- 30 a year, for the joints of a snake robot. The plate supports the far end of a motor pinion inside a tapered housing.
- Datum: the housing's axis; stations from the joint's hinge.
- Housing: 42.00 mm bore with a shoulder at 56.3, facing rearward. Four M2 screws come in radially at station 58, on the diagonals.
- Pinion: axis at X 15, 4 mm journal from 56.8 to 59.8, in a 4 × 10 × 3 mm ball bearing fitted from the rear.
- A 15.6 mm spindle turns on the housing's axis.
- A 22 mm nut turns in front, up to 56.0. Gears turn behind, from 60.3.
- A 3 mm dowel at (−16.5, 0) passes through and sets the angle.
- Load: 250 N radial on the bearing at motor stall.
- Dry, thin grease; mass matters.

Between nut and gears there is 4.3 mm. A 3.5 mm plate leaves 0.3 mm in front and 0.5 mm behind. It holds the 3 mm bearing with a 0.5 mm shoulder that only locates the ring.

The load on the seat is 250 N / (10 × 3 mm) = 8 MPa, so 6061-T6 is ample. The plate is turned, milled and bored while still on the bar, which keeps the bearing seat square to the spigot; then it is parted off and tapped.

The spigot is 41.96 mm, 0.04 mm under the housing's bore. The seat is 9.99 mm, a light press, and leaves 1.0 mm of metal outside and 1.5 mm toward the 17 mm central hole. That hole clears the spindle by 0.7 mm all round. The dowel's hole is 3.02 mm, so the plate slides on.

Two large scallops, above and below, remove metal that carries no bearing, pin or screw.

The model, in build123d:

```python
"""Gear plate. Carries the far end of the motor pinion"""

from build123d import *

NOSE = 38
LIP_L = 1
ROWS = [45, 135, 225, 315]  # rows of shell screws, from the motor's side
MIDDLE_SCREW = 58
M2 = 2
GUIDE_AT = (-16.5, 0)
GUIDE_D = 3
BREAK = 0.3  # lead-in chamfers
SLIP = 0.04
CLOSE = 0.02  # play of the hole that slides on the dowel
BEARING_FIT = 0.01
BEARING_W = 5
SPACER_L = 4
FRONT_BEARING = NOSE + LIP_L
SPACER = FRONT_BEARING + BEARING_W
REAR_BEARING = SPACER + SPACER_L
NUT = REAR_BEARING + BEARING_W
NUT_L = 3
SPUR_M = 0.5
MOTOR_PINION_Z, GEAR_Z = 15, 45  # the pinion and the gear on the housing's axis; they set the distance between the two
MOTOR_X = SPUR_M * (MOTOR_PINION_Z + GEAR_Z) / 2
OUTER_END = NUT + NUT_L
GEAR_PLATE, GEAR_PLATE_T, GEAR_PLATE_D, GEAR_PLATE_BORE, SCALLOP_Y, SCALLOP_D = OUTER_END + 0.3, 3.5, 42, 17, 22, 24
PINION_HEX_FROM = GEAR_PLATE + GEAR_PLATE_T
SMALL_W, RING_ROOM = 3, 1.6  # width of the pinion's bearing; the shoulder's hole is so much smaller than the outer ring
PLATE_BEARING = (4, 10)


def half_section(points):
    """A turned piece's section, from (radius, z)."""
    with BuildSketch(Plane.XZ) as section:
        Polygon(*points, align=None)
    return section.sketch


def radial(station, r):
    """The four places of a row of shell screws, with Z pointing outward."""
    return [Rot(0, 0, a) * Location((r, 0, station), (0, 90, 0)) for a in ROWS]


def bearing_seat(d, z, inward, depth):
    """Section of the seat for a small bearing of diameter d, with its lead-in, and of the hole through its shoulder."""
    r, hole = (d - BEARING_FIT) / 2, (d - RING_ROOM) / 2
    return half_section([(x, z + inward * along) for x, along in ((0, 0), (r + BREAK, 0), (r, BREAK), (r, SMALL_W), (hole, SMALL_W), (hole, depth), (0, depth))])


def on_motor_axis(section):
    with BuildPart() as room:
        revolve(section, Axis.Z)
    return Pos(MOTOR_X, 0) * room.part


PLATE_SPIGOT_R, PLATE_THREAD_L = (GEAR_PLATE_D - SLIP) / 2, 4.2
GEAR_PLATE_OUTSIDE = [(PLATE_SPIGOT_R - BREAK, GEAR_PLATE), (PLATE_SPIGOT_R, GEAR_PLATE + BREAK), (PLATE_SPIGOT_R, PINION_HEX_FROM)]

seat = on_motor_axis(bearing_seat(PLATE_BEARING[1], PINION_HEX_FROM, -1, GEAR_PLATE_T))
with BuildPart() as plate:
    revolve(half_section(GEAR_PLATE_OUTSIDE + [(GEAR_PLATE_BORE / 2, PINION_HEX_FROM), (GEAR_PLATE_BORE / 2, GEAR_PLATE)]), Axis.Z)
    with BuildSketch(Plane.XY.offset(GEAR_PLATE)), GridLocations(0, 2 * SCALLOP_Y, 1, 2):
        Circle(SCALLOP_D / 2)
    extrude(amount=GEAR_PLATE_T, mode=Mode.SUBTRACT)
    add(seat, mode=Mode.SUBTRACT)
    with Locations((*GUIDE_AT, PINION_HEX_FROM)):
        Hole((GUIDE_D + CLOSE) / 2)
    with Locations(*radial(MIDDLE_SCREW, GEAR_PLATE_D / 2)):
        Hole(M2 / 2, PLATE_THREAD_L)

result = plate.part
```
